When a belt-driven carriage jams, one belt run goes slack and the belt could jump on the motor's pulley. This part prevents that. Datum: the motor's axis, z from its front face.
- Motor: pilot 22 across, 2 high; the face may reach 80 °C.
- Bracket: bore 22.05, up to z = 5.
- Frame from z = 5: a pocket 20 high and 20 deep that extends 15 from the axis on the outboard side. The motor slides 3 outward in it.
- Spacer 8 across to z = 6, then the pulley: hub 16 across, flanges 18 across at z = 13.2 to 14.2 and 21.2 to 22.2.
- Belt: 6 wide, centred at z = 17.7, wrapped round the outboard half. Its back is at radius 6.74 and its teeth are 0.75 high. A new belt is pushed in by hand from above and must come out below.
- It must stay true to the pulley wherever the motor is set.
- 200 a year.

To stop a jump, something must stand closer to the belt's back than a tooth is high. The shoe here is at radius 7.04, 0.3 off the belt, and covers about 72° of the wheel, which is four teeth.

The shoe stays true because its base is a ring, 21.9 across and 2.9 thick, in the bracket's bore. The ring lies on the pilot, and the frame shuts it in, since the pocket is 0.95 lower than the ring at top and bottom. No screw is needed. The wall is cut to 19.6 high, so the pocket keeps it from turning, and it reaches 10.95 outboard, which leaves 4 for the motor's slide.

Only the outboard side stands, so the part hooks between the flanges from the side. Its upper edge is cut away at 45° as a funnel for the new belt.

It is printed solid with the ring on the bed, and a 45° slope carries the shoe without supports. ASA stands 80 °C; PETG softens at about that.

The model, in OpenSCAD:

```openscad
// Belt keeper. Placed as the motor is. Its ring sits in the bracket's bore, so the shoe stays true to the pulley wherever the motor is slid.

$fn = 96;
eps = 0.01;

LEAD_IN = 0.4;
POCKET_H = 20;
BELT_PITCH = 2;
BELT_BACK = 0.63;
BELT_CORD = 0.254;
WHEEL_TEETH = 20;
PITCH_R = WHEEL_TEETH * BELT_PITCH / (2 * PI);
BACK = BELT_BACK - BELT_CORD;  // from the pitch line to the belt's back
PILOT_H = 2;
FLANGE_D = 18;
FLANGE_T = 1;
TRACK_W = 7;
HUB_L = 7.2;
SPACER_L = 6;
TRACK_Z = SPACER_L + HUB_L + FLANGE_T + TRACK_W / 2;  // from the motor's face to the belt's middle
KEEPER_D = 21.9;
KEEPER_T = 2.9;
KEEPER_HOLE = 12;
KEEPER_EDGE = 4;
SHOE_PLAY = 0.3;
FLANGE_PLAY = 0.4;
POCKET_PLAY = 0.2;
FUNNEL = 4.8;

outer = KEEPER_D / 2;
wall = FLANGE_D / 2 + FLANGE_PLAY;
shoe = PITCH_R + BACK + SHOE_PLAY;
near = TRACK_Z - TRACK_W / 2 + FLANGE_PLAY / 2;
far = TRACK_Z + TRACK_W / 2 - FLANGE_PLAY;

module shoe_wall() {
    width = POCKET_H - 2 * POCKET_PLAY;
    difference() {
        intersection() {
            rotate_extrude()
                polygon([
                    [wall, PILOT_H + KEEPER_T - eps],
                    [outer, PILOT_H + KEEPER_T - eps],
                    [outer, far],
                    [shoe, far],
                    [shoe, near + wall - shoe],
                    [wall, near]
                ]);
            // only the outboard side stands; the pocket's walls keep it from turning
            translate([-KEEPER_EDGE - outer, -width / 2, 0])
                cube([outer, width, far + eps]);
        }
        // funnel that leads the belt's end in from above
        translate([0, 0, SPACER_L + HUB_L])
            linear_extrude(far)
                polygon([[0, -FUNNEL], [0, outer], [-FUNNEL - outer, outer]]);
    }
}

module ring() {
    translate([0, 0, PILOT_H])
        rotate_extrude()
            polygon([
                [KEEPER_HOLE / 2, 0],
                [outer - LEAD_IN, 0],
                [outer, LEAD_IN],
                [outer, KEEPER_T],
                [KEEPER_HOLE / 2, KEEPER_T]
            ]);
}

union() {
    shoe_wall();
    ring();
}
```
